The nylon socket of a bathing prosthesis is held by its floor: four M6 screws come up through it from a metal plate below, and this part takes their pull inside. 600 a year.

Datum: the centre of the floor's upper face.
- The recess is 54.4 mm square with 9.2 mm corner radii, and has a 2 mm fillet round the floor.
- Screws stand on a 36 mm square and reach 7.3 mm above the floor. Each pulls 5.8 kN. Their holes in the floor are 6.6 mm.
- In the centre a one-way valve screws in from above: M12 × 1, 10 mm long, with a gasket seat of 20 mm. The floor's hole there is 13 mm.
- A foam cushion and the limb's end lie above; stay under 15 mm high.
- The room above must be airtight: the only way out is through the valve.
- Sweat and salt water; keep it light.

Thread depth is wanted at four points only. A solid block 13 mm high would weigh about 240 g; a 5 mm plate with four 11 mm posts, 13 mm high, does the same at roughly 110 g. That shape suits investment casting, and 316 stands the salt.

The plate is 51 mm square, to spread 23 kN over the nylon. A 0.3 mm chamfer underneath keeps it off the recess's fillet.

Air could leak up the screws or past the plate. The M6 threads are therefore blind: tapped 9 mm deep for screws that reach 7.3 mm, with 1.6 mm of metal left above the drill's point. A groove 2.5 mm wide and 1.5 mm deep runs outside all five holes for a stock 55 × 2 mm O-ring, which it squeezes by a quarter. The underside is faced after casting, as the ring and the floor need it flat.

The valve's M12 × 1 thread goes through the middle, and the flat top round it takes the gasket.

The model, in CadQuery:

```python
"""Anchor.  It is drawn down on the floor, and its O-ring seals there"""

import math
import cadquery as cq

bolt_square = 36
plate_screw_d = 6
plate_screw_pitch = 1
print_play = 0.3  # the chamfer underneath: more than the printed nylon socket strays
anchor_size, anchor_thickness = 51, 5
post_d, post_height, post_edge_r, post_root_r = 11, 13, 2, 0.8  # four posts stand on the plate and hold the threads
post_tap_depth, post_drill_depth, drill_angle = 9, 10.5, 140  # blind, to keep the limb's room tight
groove_offset, groove_width, groove_depth = 5.4, 2.5, 1.5  # outside the screws' centres; the ring is squeezed by a quarter
valve_d = 12


def tan(degrees):
    return math.tan(math.radians(degrees))


def bolt_plate(size, thickness):
    """A square whose round corners are centred on the four screws."""
    return (
        cq.Workplane("XY")
        .rect(size, size)
        .extrude(thickness)
        .edges("|Z")
        .fillet((size - bolt_square) / 2)
    )


def anchor_casting():
    """A plate with four posts on it."""
    return (
        bolt_plate(anchor_size, anchor_thickness)
        .faces(">Z")
        .workplane(origin=(0, 0, 0))
        .rarray(bolt_square, bolt_square, 2, 2)
        .circle(post_d / 2)
        .extrude(post_height - anchor_thickness)
        .edges("%CIRCLE")
        .edges(cq.selectors.RadiusNthSelector(0))
        .edges("<Z")
        .fillet(post_root_r)
        .faces(">Z")
        .edges()
        .fillet(post_edge_r)
    )


casting, core_d = anchor_casting(), plate_screw_d - plate_screw_pitch
outer, inner = (
    bolt_plate(bolt_square + 2 * groove_offset + way * groove_width, groove_depth) for way in (1, -1)
)

tapped_hole = (
    cq.Workplane("XZ")
    .polyline([
        (0, 0),
        (plate_screw_d / 2, 0),
        (plate_screw_d / 2, post_tap_depth),
        (core_d / 2, post_tap_depth),
        (core_d / 2, post_drill_depth),
        (0, post_drill_depth + core_d / 2 / tan(drill_angle / 2)),
    ])
    .close()
    .revolve(360, (0, 0), (0, 1))
    .val()
)
tapped_holes = (
    cq.Workplane("XY")
    .rarray(bolt_square, bolt_square, 2, 2)
    .eachpoint(lambda place: tapped_hole.moved(place))
)

anchor = (
    casting.faces("<Z")
    .edges()
    .chamfer(print_play)
    .faces("<Z")
    .workplane(origin=(0, 0, 0))
    .hole(valve_d)
    .cut(outer.cut(inner))
    .cut(tapped_holes)
)

result = anchor
```
